Design the upright that carries a drone's GPS and compass head above the hub. Its lower socket has its floor 12 mm and its mouth 34 mm above the deck; the upper socket, in the head's holder, runs from 167 to 178 mm. Both will be bored to suit the mast, up to 7 mm, and each has an M3 set screw, at 16 and 171 mm, on the same side. Head and holder weigh 58 g, centred at 184 mm, and the compass must keep its heading. The rotors turn at 57 to 95 Hz in flight. A 50 N knock at the head should not bend it; 300 a year, used outdoors.

Two things size this mast: the rotors' frequency and the knock. A solid 6 mm rod has a stiffness at the head of 3 × 71,700 × 63.6/150³ = 4.1 N/mm. With about 60 g on it, it rings near 41 Hz, below the rotors' 57 Hz. It passes through that resonance briefly as the rotors run up.

The knock gives 50 × 150 = 7.5 N m at the lower socket's mouth, or 354 MPa in the rod. That would bend 6061-T6, which yields near 276 MPa, so I use 7075-T6, at about 500 MPa.

The rod is sawn to 166 mm and touches both sockets' floors, which sets the height. Two flats, 5 mm long and 0.5 mm deep, are milled on one side under the set screws. They hold the heading, which a screw on a round rod would not do reliably. Black anodising protects the alloy outdoors.

The part in build123d (millimetres):

```python
"""Mast. Its lower end is at z = 0, which is 12 mm above the deck."""

from build123d import *

CUT = Mode.SUBTRACT
PLATE_T, HUB_GAP, HUB_Z = 2, 42, 362
FLOOR_Z = HUB_Z + PLATE_T
ROOF_Z = FLOOR_Z + HUB_GAP
DECK_Z = ROOF_Z + PLATE_T
GPS_Z = 590
MAST_D, MAST_IN, MAST_SCREW = 6, 22, 16  # it rings near 40 Hz, under the rotors' 57 to 95
MAST_FLAT, MAST_FLAT_L = 2.5, 5  # the set screws bear on two flats, which hold the compass's heading
BASE_H = 34
DISH_H = 15
DISH_IN = 11
DISH_SCREW = 4
MAST_Z = DECK_Z + BASE_H - MAST_IN
MAST_L = GPS_Z - DISH_H + DISH_IN - MAST_Z
MAST_FLATS = (DECK_Z + MAST_SCREW - MAST_Z, MAST_L - DISH_IN + DISH_SCREW)
ALONG = {"X": Rot(0, 90, 0), "-X": Rot(0, -90, 0), "Y": Rot(-90, 0, 0), "-Y": Rot(90, 0, 0), "Z": Rot(0, 0, 0), "-Z": Rot(180, 0, 0)}


def rod(d, start, end, axis="Z", mode=Mode.ADD):
    """A cylinder between two stations along an axis, at each current location."""
    with Locations(ALONG[axis] * Pos(0, 0, (start + end) / 2)):
        Cylinder(d / 2, abs(end - start), mode=mode)


def block(x, y, z, mode=Mode.ADD):
    with Locations((sum(x) / 2, sum(y) / 2, sum(z) / 2)):
        Box(abs(x[1] - x[0]), abs(y[1] - y[0]), abs(z[1] - z[0]), mode=mode)


def both(width):
    return -width / 2, width / 2


with BuildPart() as mast:
    rod(MAST_D, 0, MAST_L)
    with Locations(*((0, 0, z) for z in MAST_FLATS)):
        block(both(MAST_D), (MAST_FLAT, MAST_D), both(MAST_FLAT_L), CUT)

result = mast.part
```
